When a drone's wing is slid on outdoors, its carbon joiner tube has to find a sleeve in the body that the crew can't see, and this piece sits in the tube's leading end and guides it in. The tube measures 29.9 mm outside and 27 mm inside, the sleeve's bore is 30 mm, and beyond the tube's end the sleeve is free for at least 100 mm; the tip carries no flight load, only knocks and rubbing at each rigging. Two go into every aircraft, 80 a year.

There is only 0.1 mm of play between tube and sleeve, so a square tube end would catch on the sleeve's rim and chip. The tip gives it a taper: from 29.7 mm down to 23.7 mm over a length of 8 mm. The wing can then start about 3 mm off centre and still find its way.

I make it in PA12, sintered. Nylon slides on carbon without scoring it, and the quantity doesn't pay for a mould.

A spigot of 26.8 mm, 10 mm long, is glued into the tube with 0.1 mm all round for adhesive. Its end has a 0.5 mm chamfer so that it starts easily. The shoulder sits on the tube's end face and is drawn 0.1 mm below the tube's surface, so that the tip doesn't become the tight spot. Sintering can add some 0.3 mm to a diameter, though, which would bring the shoulder to the sleeve's full 30 mm and the spigot to 27.1 mm. So I measure each tip and sand off what has grown: the spigot back to 26.8 mm, so that the adhesive keeps its room, and the shoulder back to 29.7 mm.

The tip alone can't quite keep a square tube end off the sleeve's rim. The shoulder centres the tube only to 0.15 mm, and the tube has 0.05 mm all round, so a square edge could still catch by 0.1 mm, or by 0.2 mm if the spigot is glued in off centre. I therefore ask the joiner's designer for a 0.5 mm chamfer on the tube's outer edge at this end, ground before the tip is glued in. Even in the worse case the edge then clears the rim by 0.3 mm, and 0.95 mm of the tube's wall is left for the shoulder to sit on. A 21.7 mm hole runs through to save weight and leaves 1 mm of wall at the nose.

The model, in FreeCAD:

```python
"""Joiner tip. Leads the joiner into the sleeve."""

import FreeCAD as App
import Part
from FreeCAD import Vector

BOND = 0.1
JOINER_D = 29.9
JOINER_BORE = 27
JOINER_LEAD = (3, 8)
LENGTH = 10

r = JOINER_D / 2 - BOND
lead = Part.makeCone(r - JOINER_LEAD[0], r, JOINER_LEAD[1], Vector(0, 0, -JOINER_LEAD[1]))
plug = Part.makeCylinder(JOINER_BORE / 2 - BOND, LENGTH)
top = [e for e in plug.Edges if abs(e.CenterOfMass.z - LENGTH) < 1e-3]
plug = plug.makeChamfer(0.5, top)
part = lead.fuse(plug).removeSplitter()
hole = Part.makeCylinder(
    r - JOINER_LEAD[0] - 1, JOINER_LEAD[1] + LENGTH + 2, Vector(0, 0, -JOINER_LEAD[1] - 1)
)

result = part.cut(hole)
Part.show(result)
```
